- Props a horizontal tie plate against a forklift's mast upright, where a lift chain is anchored.
- Datum: the corner where the tie's underside meets the upright's front face.
- The tie is 25 mm thick and reaches 140 mm forward.
- The chain pulls the tie upward, 102 mm forward of the datum, with 23 kN at most.
- Sideways, a ram's tube ends 388 mm from the truck's centre and the anchor's nut begins at 425. The upright's front face spans 352 to 412.
- Below the tie, the upright's face is free.
- Hands reach in here to set the chain.
- Quantity: 80 a year.

Between ram and nut there are 37 mm, so the prop has to be a single upright plate. I take 15 mm S355, laser cut, and weld it to both neighbours.

The chain's moment is 23 kN x 102 mm = 2.3 kN m. At the upright the gusset is 140 mm deep, so it alone would see about 48 MPa, and the tie helps.

It runs 125 mm forward under the tie, past the chain's line. There it is only 20 mm deep, because little moment is left; a slanted edge joins the two depths and leaves room for a spanner on the anchor's nut.

Pieces this small are tumbled before welding, which takes the sharpness off the edges for whoever adjusts the chain.

CAD program (CadQuery, mm):

```python
"""Tie gusset. x runs rearward and y up, both measured on the truck: the brief's datum lies at x = 1700, y = 1200. z runs through the plate."""

import cadquery as cq

FRAME_T = 15
MAST_Y = 1782
CHANNEL_D = 164
MAST_FRONT = MAST_Y - CHANNEL_D / 2
MAST_TIE_Z = 1200

gusset = (
    cq.Workplane("XY")
    .polyline(
        [
            (MAST_FRONT, MAST_TIE_Z),
            (1575, MAST_TIE_Z),
            (1575, MAST_TIE_Z - 20),
            (MAST_FRONT - 20, MAST_TIE_Z - 140),
            (MAST_FRONT, MAST_TIE_Z - 140),
        ]
    )
    .close()
    .extrude(FRAME_T)
)

result = gusset
```
